- This shaft is the hinge pin of a gripper finger's base joint. It also carries the second joint's drive across that joint, from one sprocket to another.
- Datum: z = 0 at the finger's mid-plane.
- Bushes of 40 mm bore: the finger's at 10.8 to 26.8 on both sides, the frame's at 27 to 39 on both sides.
- Sprocket hubs with a 28 mm hexagon bore: from z = -72.3 to -39.3, and from 43 to 77.
- A strut with a 20 mm bush, from z = 77.3 to 88.8, steadies the far end.
- Torque 330 N m at the peak, and 513 N m in a snatch. Chain pulls in a snatch: 11.4 kN at z = -57.3 and 18.2 kN at z = 60.
- Runs wet in sea water, without grease.
- 16 a year.

Sea water stands still inside the bushes, where stainless steel would pit, so the shaft is titanium. It is turned from bar, and a hexagon is milled at each end. Hexagons carry the torque without keys, and the sprockets slide off for service.

The 39.8 mm journal leaves the bushes 0.2 mm to swell. A 46 mm collar at z = 39.3 and the sprocket hub at the other end hold the shaft sideways with 0.3 mm of play at each side.

The hardest-worked section is the hexagon's root at z = 43, a 27.8 mm round. With no help from the strut, it sees 18.2 kN × 17 mm = 310 N m in a snatch, or 147 MPa, and 122 MPa of torsion. Together that is about 257 MPa, against a yield near 275. That leaves out the notch: a sharp root would raise the stress at its surface three times or more, and repeated grips could start a crack there. So each hexagon ends in a turned relief, 2.5 mm wide, which meets the shoulder with a 1 mm radius. The radius still about doubles the stress at its surface, so both roots are checked for cracks whenever the sprockets are off.

The radius's foot stands 0.9 mm outside the flats of the sprockets' hexagon bores. Their designer is asked for a 1.2 mm turned chamfer on each 28 mm bore, at the end that meets the shoulder.

Beyond the hexagon the shaft steps down to 19.8 mm for the strut. An M6 thread in each end takes a retaining washer.

The part in OpenSCAD (millimetres):

```openscad
// Lay shaft. The base joint's pin, which also passes the second joint's drive from the sprocket at z = -57.3 to the one at z = 60.

$fn = 96;
eps = 0.01;

CHEEK_IN = 27;
CHEEK_T = 10;
CHEEK_OUT = CHEEK_IN + CHEEK_T;
END_THREAD = 14;
JOINT_HEX = 28;
HEX_PLAY = 0.08;
JOINT_HEX_R = 15.5;
SPROCKET_SHORT = 15;
SPROCKET_LONG = 18;
KNUCKLE_HUB = 17;
END_PLAY = 0.3;
BUSH_FLANGE = 2;
THIN_FLANGE = 1.5;
LAY_SHOULDER = CHEEK_OUT + BUSH_FLANGE + END_PLAY;
GUARD_CHAIN_Z = -LAY_SHOULDER - SPROCKET_LONG;
CASING_CHAIN_Z = 60;
LAY_D = 40;
PINION_END_D = 20;
RUN_PLAY = 0.2;
SHAFT_SHORT = 0.5;
STRUT_T = 10;
STRUT_Z = CASING_CHAIN_Z + KNUCKLE_HUB + END_PLAY + THIN_FLANGE;
STRUT_OUT = STRUT_Z + STRUT_T + END_PLAY;
THREAD_PITCH = 1;  // M6
LEAD_IN = 0.5;
// the relief at each hexagon's root, just under the flats
ROOT_D = 27.8;
ROOT_W = 2.5;
ROOT_R = 1;

function polar(r, angle, about = [0, 0]) = about + r * [cos(angle), sin(angle)];

function xy(p) = [p[0], p[1]];

// The point at a distance from one corner towards another.
function towards(here, other, distance) =
    xy(here) + distance * (xy(other) - xy(here)) / norm(xy(other) - xy(here));

// A turned outline of [r, z] corners; a third figure chamfers that corner.
function broken(points) = let (n = len(points)) [
    for (i = [0 : n - 1])
        let (here = points[i], before = points[(i + n - 1) % n], after = points[(i + 1) % n])
            each len(here) == 2
                ? [here]
                : [towards(here, before, here[2]), towards(here, after, here[2])]
];

// A turned relief between a hexagon and its shoulder, with a radius in both corners.
function root_relief(z0, z1) = [
    for (a = [270 : -7.5 : 180]) polar(ROOT_R, a, [ROOT_D / 2 + ROOT_R, z0 + ROOT_R]),
    for (a = [180 : -7.5 : 90]) polar(ROOT_R, a, [ROOT_D / 2 + ROOT_R, z1 - ROOT_R])
];

// A blind thread, drilled three pitches deeper, entering along +z.
module tapped(d, depth) {
    core = (d - THREAD_PITCH) / 2;
    deep = depth + 3 * THREAD_PITCH;
    rotate_extrude()
        polygon([[0, -1], [d / 2, -1], [d / 2, depth], [core, depth], [core, deep], [0, deep + 0.6 * core]]);
}

// Takes the six flats off a shaft between z0 and z1.
module mill_hexagon(flats, z0, z1) {
    translate([0, 0, z0])
        linear_extrude(z1 - z0)
            difference() {
                circle(d = LAY_D);
                circle(r = (flats - HEX_PLAY) / sqrt(3), $fn = 6);
            }
}

CASING_HEX_FROM = CASING_CHAIN_Z - KNUCKLE_HUB;
CASING_HEX_TO = CASING_CHAIN_Z + KNUCKLE_HUB - SHAFT_SHORT;
LAY_FROM = GUARD_CHAIN_Z - SPROCKET_SHORT + SHAFT_SHORT;
LAY_COLLAR_TO = CASING_HEX_FROM - 1.5;
STRUT_JOURNAL_R = (PINION_END_D - RUN_PLAY) / 2;

CASING_END = [
    each root_relief(CASING_HEX_FROM, CASING_HEX_FROM + ROOT_W),
    [JOINT_HEX_R, CASING_HEX_FROM + ROOT_W],
    [JOINT_HEX_R, CASING_HEX_TO, 1],
    [STRUT_JOURNAL_R, CASING_HEX_TO],
    [STRUT_JOURNAL_R, STRUT_OUT, LEAD_IN],
    [0, STRUT_OUT]
];
LAY_SHAFT_SECTION = [
    [0, LAY_FROM],
    [JOINT_HEX_R, LAY_FROM, 1],
    [JOINT_HEX_R, -LAY_SHOULDER - ROOT_W],
    each root_relief(-LAY_SHOULDER - ROOT_W, -LAY_SHOULDER),
    [(LAY_D - RUN_PLAY) / 2, -LAY_SHOULDER, 1],
    [(LAY_D - RUN_PLAY) / 2, LAY_SHOULDER],
    [LAY_D / 2 + 3, LAY_SHOULDER, LEAD_IN],
    [LAY_D / 2 + 3, LAY_COLLAR_TO, LEAD_IN],
    [LAY_D / 2 - 1, LAY_COLLAR_TO],
    [LAY_D / 2 - 1, CASING_HEX_FROM],
    each CASING_END
];

difference() {
    rotate_extrude() polygon(broken(LAY_SHAFT_SECTION));
    // The cutter runs out in the reliefs, and leaves the radii at the shoulders whole.
    mill_hexagon(JOINT_HEX, LAY_FROM - eps, -LAY_SHOULDER - ROOT_W / 2);
    mill_hexagon(JOINT_HEX, CASING_HEX_FROM + ROOT_W / 2, CASING_HEX_TO + eps);
    translate([0, 0, LAY_FROM]) tapped(6, END_THREAD);
    translate([0, 0, STRUT_OUT]) rotate([180, 0, 0]) tapped(6, END_THREAD);
}
```
